- The first segment of a prosthetic little finger, from knuckle to middle joint.
- Datum: the knuckle's pivot; x toward the fingertip, z toward the palm.
- Knuckle: 8.5 mm wide over its bearings, 3 mm pivot pin at (0, 0).
- Middle joint: 3 mm pin at (36, 2.5). The fingertip segment there is 10.2 mm wide.
- Drive: a link in the middle plane pulls a 2.02 mm cross pin at (12, 9), with 670 N at most. When the finger is knocked from behind, the pin must be free to run through (15, 5.8) toward (20, 5).
- A 2 mm flat link passes along the middle. A return spring at the middle joint needs a rest for its leg, 12 mm toward the knuckle.
- A moulded plastic cover with a round back is glued over the segment's back and outer sides. Its inside cuts the two back corners at 45°, and the segment needs bevels to match.
- Load: 44 N sideways on the fingertip, 65 mm from the knuckle.
- Open to rain and dust. 1,000 a year.

Everything that moves runs down the middle, so the segment is two rails with a gap. The gap is 8.7 mm at the knuckle and steps out to 10.5 mm at the middle joint. One bridge, from x = 20 to 28 on the back, ties the rails together and gives the spring's leg its rest.

The sideways load twists that bridge. It rises into each rail in a 45° haunch, which avoids a sharp corner at the worst place. The rails are 1.5 mm thick: the cross pin bears on each with 335 / (2.02 x 1.5) = 111 MPa.

Stepped rails and a trough-shaped bridge would waste much bar if milled, and they suit investment casting. Stainless 420 can be hardened afterwards. The curved slot, 2.1 mm wide, and the two 3 mm pivot bores are finished after casting. The bores have a chamfer on the side where the pins go in.

The part in CadQuery (millimetres):

```python
"""Proximal short."""

import math
import cadquery as cq

LEAD_IN = 0.2  # chamfer at the mouth of a pin's bore; the pin has as much again
LENGTH = 36
JOINT_RISE = 2.5  # the middle joint lies this far to the palm side of the knuckle
PIVOT_D = 3
CROSS_PIN = (12, 9)
SLOT = (CROSS_PIN, (15, 5.8), (20, 5))
SLOT_W = 2.1
RAIL_T = 1.5  # hardened: 44 N sideways on a fingertip gives 520 MPa at the bridge at most
RAIL_IN = 4.35  # half gap between the rails at the knuckle
RAIL_END_IN = 5.25  # and at the middle joint
JOG = (14, 8)  # back from the middle joint
BRIDGE = (16, 8)
BRIDGE_Z = (-3.4, -2)
HAUNCH_Y = 3.1  # from here the bridge rises into each rail at 45 degrees, 1.5 thick over the bevel
EAR_R = 4.1


def belt(*wheels):
    """The side view inside a belt that runs anticlockwise round circles (x, z, r); a negative r is a hollow."""
    runs = []
    for (ax, ay, ra), (bx, by, rb) in zip(wheels, wheels[1:] + wheels[:1]):
        angle = math.atan2(by - ay, bx - ax) + math.asin((ra - rb) / math.hypot(bx - ax, by - ay))
        out = math.sin(angle), -math.cos(angle)
        runs.append(((ax + out[0] * ra, ay + out[1] * ra), (bx + out[0] * rb, by + out[1] * rb)))
    outline = cq.Workplane("XZ").moveTo(*runs[0][0])
    for (_, end), (following, _) in zip(runs, runs[1:] + runs[:1]):
        outline = outline.lineTo(*end).tangentArcPoint(following, relative=False)
    return outline.close()


def rail_plan(out):
    """The gap between the rails seen from the palm, widened by out."""
    edge = [
        (-8, RAIL_IN + out),
        (LENGTH - JOG[0], RAIL_IN + out),
        (LENGTH - JOG[1], RAIL_END_IN + out),
        (LENGTH + 8, RAIL_END_IN + out),
    ]
    points = [(x, -y) for x, y in edge] + edge[::-1]
    return cq.Workplane("XY", origin=(0, 0, -10)).polyline(points).close().extrude(25)


def pin_slot(width):
    """The curved slot for the cross pin, cut across both rails."""
    line = cq.Edge.makeThreePointArc(*(cq.Vector(x, z, 0) for x, z in SLOT))
    r = width / 2

    def beside(t, offset, ahead=0.0):
        p, d = line.positionAt(t), line.tangentAt(t)
        return p.x + ahead * d.x - offset * d.y, p.y + ahead * d.y + offset * d.x

    return (
        cq.Workplane("XZ")
        .moveTo(*beside(0, r))
        .threePointArc(beside(0.5, r), beside(1, r))
        .threePointArc(beside(1, 0, r), beside(1, -r))
        .threePointArc(beside(0.5, -r), beside(0, -r))
        .threePointArc(beside(0, 0, -r), beside(0, r))
        .close()
        .extrude(8, both=True)
    )


# The rails seen from the side
rails = belt(
    (0, 0, EAR_R),
    (LENGTH - 8, 1.5, 5),
    (LENGTH, JOINT_RISE, EAR_R),
    (29.5, 14, -8),
    (*CROSS_PIN, 2.7),
    (6.4, 7, -2.8),
).extrude(8, both=True)

# The bridge seen from the fingertip: a trough
low, high = BRIDGE_Z
edge = [(8, low), (8, high + 8 - HAUNCH_Y), (HAUNCH_Y, high)]
bridge = (
    cq.Workplane("YZ", origin=(LENGTH - BRIDGE[0], 0, 0))
    .polyline(edge + [(-y, z) for y, z in edge[::-1]])
    .close()
    .extrude(BRIDGE[0] - BRIDGE[1])
)

proximal = rails.cut(rail_plan(0)).union(bridge).intersect(rail_plan(RAIL_T))

for s in (1, -1):  # bevels under the cover's round back
    bevel = (
        cq.Workplane("YZ", origin=(4, 0, 0))
        .polyline([(s * 2.6, -4.6), (s * 8, -4.6), (s * 8, 0.8)])
        .close()
        .extrude(LENGTH - 8)
    )
    proximal = proximal.cut(bevel)

proximal = proximal.cut(pin_slot(SLOT_W))

# Pivot holes, chamfered in the face where the pin goes in
for point, half in (((0, 0), RAIL_IN + RAIL_T), ((LENGTH, JOINT_RISE), RAIL_END_IN + RAIL_T)):
    proximal = (
        proximal.copyWorkplane(cq.Workplane("XZ", origin=(0, -half, 0)))
        .pushPoints([point])
        .cskHole(PIVOT_D, PIVOT_D + 2 * LEAD_IN, 90)
    )

result = proximal
```
